- On a right thigh brace, this piece holds the pulley that turns a 1.2 mm steel rope from behind the thigh onto its outer side.
- Datum: the rear screw's centre on the brace's flat ledge; x forward, y up, z outward.
- Ledge: M4 threads at (0, 0) and (10.5, -14). A key 2.5 mm high stands at x = 22 to 30, y = 3 to 8.8.
- The rope arrives along (0.22, 0, 0.97) and leaves along (0.60, -0.71, 0.38). The two lines meet at (21.2, 15.9, 30).
- Pulley: 28 mm outside, 25 mm at the groove, on a 4 × 13 × 5 bearing; M4 × 22 axle screw with lock nut.
- The brace's wall is a cone about an axis along y through x = 115, z = -38. Its radius is 91 mm at y = 0 and grows by 0.135 mm per mm. Stay clear of it.
- Rope pull: 200 N each stride, 323 N at most.
- Two a year.

The rope turns by 60 degrees, so the pulley is loaded with 2 sin 30° = 1 times the pull, up to 323 N, mostly downward and inward. The skewed axle and the conical wall beside it suit a print in PA12, which needs no tooling for two a year.

A 4 mm base takes the two M4 screws. The downward share, 0.71 × 323 = 229 N, would push sideways on them and their threads, so the hollow under the body drops over the ledge's key with 0.2 mm of play and bears on it.

Cheeks 15 mm apart over their outsides hold the pulley in a 6.2 mm slot. Coned bosses touch only the bearing's inner ring. Counterbores of 8.5 and 10.5 mm let the axle's head and nut reach the cheeks. The slot opens squarely below and in front, so that no thin skin is left to print.

With the drive off the rope can hang slack. Between plain cheeks, which end 0.5 mm past the pulley's rim, it need rise only 2 mm to jump the rim and a cheek; the next pull would drag it over the nylon. So the cheeks stand 4 mm higher where the rope leaves the pulley, over a length of 10 mm, with a steel pin of 2 × 14 mm across them, 0.6 mm off the rim: half a rope, so that none slips through. The pin lies in the pulley's way in, and so is pressed in after it. Its holes are drilled out to 1.9 mm after printing, so that the nylon grips it.

The inner side is cut to the wall's cone with 0.4 mm of clearance. There is also an eye for an elastic cord.

The model, in CadQuery:

```python
"""Right entry block. The origin lies on the knee's axis, so the brief's datum is at (-103, 229, -34); x, y and z point the same way."""

import math
import cadquery as cq

CLEARANCE = {4: 4.5}
BEARING_BORE, BEARING_W = 4, 5  # 624
ROPE = 1.2
THIGH_TREAD = 25  # twenty-one rope diameters, where it runs round a corner at full pull
THIGH_BEND = (THIGH_TREAD + ROPE) / 2
GROOVE_DEPTH = 1.5
THIGH_PULLEY_D = THIGH_TREAD + 2 * GROOVE_DEPTH
FORK_W, FORK_SIDE, FORK_PLAY, AXLE_PLAY = 15, 0.6, 0.3, 0.3  # the room beside a pulley is half a rope
ROPE_WAY = 4  # where the rope passes through a wall
FORK_BOSS_D = 6.5  # coned bosses lead a bearing in and touch only its inner ring
TRACK_X, TRACK_SLANT = 84, 3.5
BLOCK_PITCH = 27.5
FIRST_PULLEY = 50
GUIDE_PULLEYS = 6
EYELET_AT = (14, 9)
EXIT_CORNER, DIAGONAL_ANGLE = (54.5, 82.5), 50
DIAGONAL_CORNERS = [(212, -4), (96, 43)]  # (along the diagonal, z)
HIP_WIDTH, INLET_AT = 175, (-101, 245)  # worn, the inlet lies straight under the guide's tip
THIGH_X, THIGH_Z, THIGH_Y, THIGH_R, THIGH_SLOPE = 12, -72, 90, 72, 0.135
LEDGE_Z = (-38, -34)
BLOCK_BASE, BLOCK_BASE_TOP = [(-111, 210), (-88, 208), (-70, 208), (-70, 260), (-98, 260), (-98, 241), (-111, 241)], -30
BLOCK_COLUMN, BLOCK_COLUMN_TOP, BLOCK_PIN_HOLE = [(-98, 209), (-86, 209), (-86, 246), (-98, 246)], -22, (-92, 230)
BLOCK_BODY, BLOCK_TOP = [(-87, 210), (-63, 210), (-48, 225), (-60, 240), (-60, 258), (-87, 258)], -5
BLOCK_HOLLOW, BLOCK_HOLLOW_TOP = [(-84, 213), (-64, 213), (-53, 225), (-63, 238), (-84, 238)], -22  # open below
BLOCK_SCREWS = [(-103, 229), (-92.5, 215)]
BLOCK_EYE = (-115, 223)
ENTRY_FORK = (24, THIGH_PULLEY_D + 1)  # the open block's square cheeks
KEEPER_CHEEKS = ((-5, 5), (-ENTRY_FORK[1] / 2 - 4, 0))  # about its axle: they stand higher where the rope leaves
KEEPER_PIN, KEEPER_HOLE = 2, 1.9  # a steel pin across them keeps a slack rope in the groove; the nylon grips it
ENTRY_OPENINGS = [((-8, 8), (0, 16)), ((0, 13), (-10, 0))]  # about its axle: the slot opens squarely below and in front, and leaves no skin there
AXLE_SEATS = (8.5, 10.5)  # counterbores for the axle's head, and for its nut with the socket
Y = cq.Vector(0, 1, 0)
Z = cq.Vector(0, 0, 1)


def polar(r, angle):
    return r * math.cos(math.radians(angle)), r * math.sin(math.radians(angle))


def slab(points, low, high, radius):
    return (
        cq.Workplane("XY", origin=(0, 0, low))
        .polyline(points).close()
        .extrude(high - low)
        .edges("|Z").fillet(radius)
    )


def block(plane, xs, ys, width):
    """A box over xs and ys, centred across the plane."""
    return (
        cq.Workplane(plane)
        .center(sum(xs) / 2, sum(ys) / 2)
        .box(xs[1] - xs[0], ys[1] - ys[0], width)
    )


def hole(point, d, depth, axis=Z):
    """A hole from point into the work; axis points out of its mouth."""
    return cq.Solid.makeCylinder(d / 2, depth, cq.Vector(point), axis * -1)


def sheave(before, corner, after):
    """The pulley that turns the tendon at a corner on the thigh: z is its axle, x points to the corner."""
    a, b = (corner - before).normalized(), (after - corner).normalized()
    half, inward = a.getAngle(b) / 2, (b - a).normalized()
    run = THIGH_BEND * math.tan(half)
    plane = cq.Plane(corner + inward * (THIGH_BEND / math.cos(half)), inward * -1, a.cross(b))
    return plane, corner - a * run, corner + b * run, a, b


def cuff_r(y):
    return THIGH_R + THIGH_SLOPE * (y - THIGH_Y)


def limb_room(beyond, ys=(-260, 290)):
    """The cone that a cuff lies on, as a solid."""
    return (
        cq.Workplane("XY", origin=(THIGH_X, 0, THIGH_Z))
        .polyline([(0, ys[0]), *((cuff_r(y) + beyond, y) for y in ys), (0, ys[1])]).close()
        .revolve(360, (0, 0, 0), (0, 1, 0))
    )


# The rope's route
GUIDE_LENGTH = FIRST_PULLEY + (GUIDE_PULLEYS - 1) * BLOCK_PITCH + EYELET_AT[0]
GUIDE_TIP_X = TRACK_X - GUIDE_LENGTH * math.sin(math.radians(TRACK_SLANT))
INLET_CORNER = cq.Vector(*INLET_AT, THIGH_Z - HIP_WIDTH / 2 + GUIDE_TIP_X)
DIAGONAL = cq.Vector(*polar(1, 180 - DIAGONAL_ANGLE), 0)
ROUTE = [
    INLET_CORNER + Y * 50,
    INLET_CORNER,
    *(cq.Vector(*EXIT_CORNER, 0) + DIAGONAL * along + Z * z for along, z in DIAGONAL_CORNERS),
]
inlet_leaves = sheave(*ROUTE[:3])[2]
entry, arrives, leaves, way_in, way_out = sheave(*ROUTE[1:])
axle = entry.zDir
cheeks = cq.Plane(entry.origin, way_out, axle)

body = (
    slab(BLOCK_BASE, LEDGE_Z[1], BLOCK_BASE_TOP, 2)
    .union(slab(BLOCK_COLUMN, LEDGE_Z[1], BLOCK_COLUMN_TOP, 1))
    .union(slab(BLOCK_BODY, LEDGE_Z[1], BLOCK_TOP, 1.5))
    .cut(slab(BLOCK_HOLLOW, LEDGE_Z[1], BLOCK_HOLLOW_TOP, 3))
)

# Cheeks, with the keeper's hole
keeper_y = -(THIGH_PULLEY_D / 2 + FORK_SIDE + KEEPER_PIN / 2)
body = (
    body
    .union(cq.Workplane(entry).circle(THIGH_PULLEY_D / 2).extrude(FORK_W / 2, both=True))
    .union(cq.Workplane(cheeks).box(*ENTRY_FORK, FORK_W))
    .union(block(cheeks, *KEEPER_CHEEKS, FORK_W))
    .cut(cq.Workplane(cheeks).center(0, keeper_y).circle(KEEPER_HOLE / 2).extrude(FORK_W / 2, both=True))
)

# eye for an elastic cord
body = (
    body
    .union(cq.Workplane("XY", origin=(*BLOCK_EYE, LEDGE_Z[1])).circle(5).extrude(3))
    .cut(hole((BLOCK_EYE[0] - 0.5, BLOCK_EYE[1], LEDGE_Z[1] + 3), 5, 3))
    .cut(hole((*BLOCK_PIN_HOLE, BLOCK_COLUMN_TOP), 3, 8))
    .cut(limb_room(0.4))
)

# Room for the pulley, with the bosses and the hole for its axle
gap = BEARING_W + 2 * FORK_SIDE
radius = THIGH_TREAD / 2 + GROOVE_DEPTH + FORK_SIDE
for xs, ys in ENTRY_OPENINGS:
    body = body.cut(block(cheeks, xs, ys, gap))
body = (
    body
    .cut(cq.Workplane(entry).circle(radius).extrude(gap / 2, both=True))
    .cut(block(entry, (0, 30), (-radius, radius), gap))
)
for axis in (axle, axle * -1):
    face = entry.origin + axis * ((BEARING_W + FORK_PLAY) / 2)
    body = body.union(cq.Solid.makeCone(FORK_BOSS_D / 2, FORK_BOSS_D / 2 + 2, FORK_SIDE + 0.1, face, axis))
body = body.cut(hole(entry.origin + axle * 13, BEARING_BORE + AXLE_PLAY, 26, axle))

# Counterbores for the axle's head and nut
rearward = axle * math.copysign(1, -axle.x)
for axis, d in zip((rearward, rearward * -1), AXLE_SEATS):
    body = body.cut(hole(entry.origin + axis * (FORK_W / 2 + 25), d, 25, axis))

# Ways for the rope
body = (
    body
    .cut(hole(arrives, ROPE_WAY, (arrives - inlet_leaves).Length, way_in))
    .cut(hole(leaves, ROPE_WAY, 40, way_out * -1))
)

for x, y in BLOCK_SCREWS:
    body = (
        body
        .cut(hole((x, y, 0), CLEARANCE[4], -LEDGE_Z[1]))
        .cut(hole((x, y, 0), 8, -BLOCK_BASE_TOP))
    )

result = body
```
